Design the surface that a wheelchair rider leans against.

- It is fixed to the front faces of two parallel uprights, 17.46 mm square tubes with centres 451 mm apart. The fixings are 4 mm blind rivets.
- The uprights offer 376 mm of length. A cross bar near their top needs hand room, so the panel must end at least 30 mm below the uprights' upper ends.
- One more 4 mm blind rivet, set on a washer behind the panel, fills a spare hole 38 mm to the rider's left of the middle and 77 mm below the uprights' upper ends.
- A rider of 100 kg leans back with up to 300 N, spread over the panel.
- Air should reach the rider's back, and spilled drinks shouldn't collect.
- No edge or hole may scratch skin or clothing.

Yearly need: five.

Five flat panels a year call for laser-cut sheet, and 5052-H32 stands spills under its powder coat. The panel is 468 mm wide, so it ends flush with the uprights' outer faces, and 320 mm high.

Ninety holes of 10 mm, in 15 columns and 6 rows at 30 x 34 mm, let air through. The outer columns stop 8 mm short of the rivet holes, so the riveted edge stays whole. Five rivets a side stand 75 mm apart.

The sheet is 1.52 mm thick. Taken as a plain plate, 300 N gives 300 x 451 / 8 = 16.9 N m. Across a column of holes 260 mm of width remains, which sees 169 MPa, with yield near 195. As the sheet bows it also works in tension, which eases this.

The corners are rounded by 3 mm, and the edges of sheet and holes are broken from both faces before coating.

CAD program (build123d, mm):

```python
"""Back panel: x runs toward the rider's left from midway between the uprights, y up them from 252 mm below their upper ends, z forward from their front faces."""

from build123d import *

SIDES = (-1, 1)
TUBE = 17.462
HALF = TUBE / 2
SHEET = 1.52
PANEL_HOLE = 4.6
LEG_X = 250
CHANNEL_HALF = HALF + 2.4
BACK_WASHER = 4.6
UPRIGHT_X = LEG_X - CHANNEL_HALF - BACK_WASHER - HALF
BACK_W, BACK_H, BACK_S, BACK_RIVET_PITCH = 468, 320, 60, 75
BACK_RIVETS = [BACK_S + BACK_RIVET_PITCH * i for i in range(-2, 3)]
SPARE_RIVET = (38, 175)
VENT_D, VENT_COLUMNS, VENT_ROWS, PANEL_R = 10, 15, 6, 3
BACK_PITCH, BACK_VENT_DROP = (30, 34), 16

with BuildPart() as panel:
    with BuildSketch():
        with Locations((0, BACK_S)):
            RectangleRounded(BACK_W, BACK_H, PANEL_R)
        with Locations((0, BACK_S - BACK_VENT_DROP)), GridLocations(*BACK_PITCH, VENT_COLUMNS, VENT_ROWS):
            Circle(VENT_D / 2, mode=Mode.SUBTRACT)
        with Locations([(k * UPRIGHT_X, s) for k in SIDES for s in BACK_RIVETS] + [SPARE_RIVET]):
            Circle(PANEL_HOLE / 2, mode=Mode.SUBTRACT)
    extrude(amount=SHEET)

result = panel.part
```
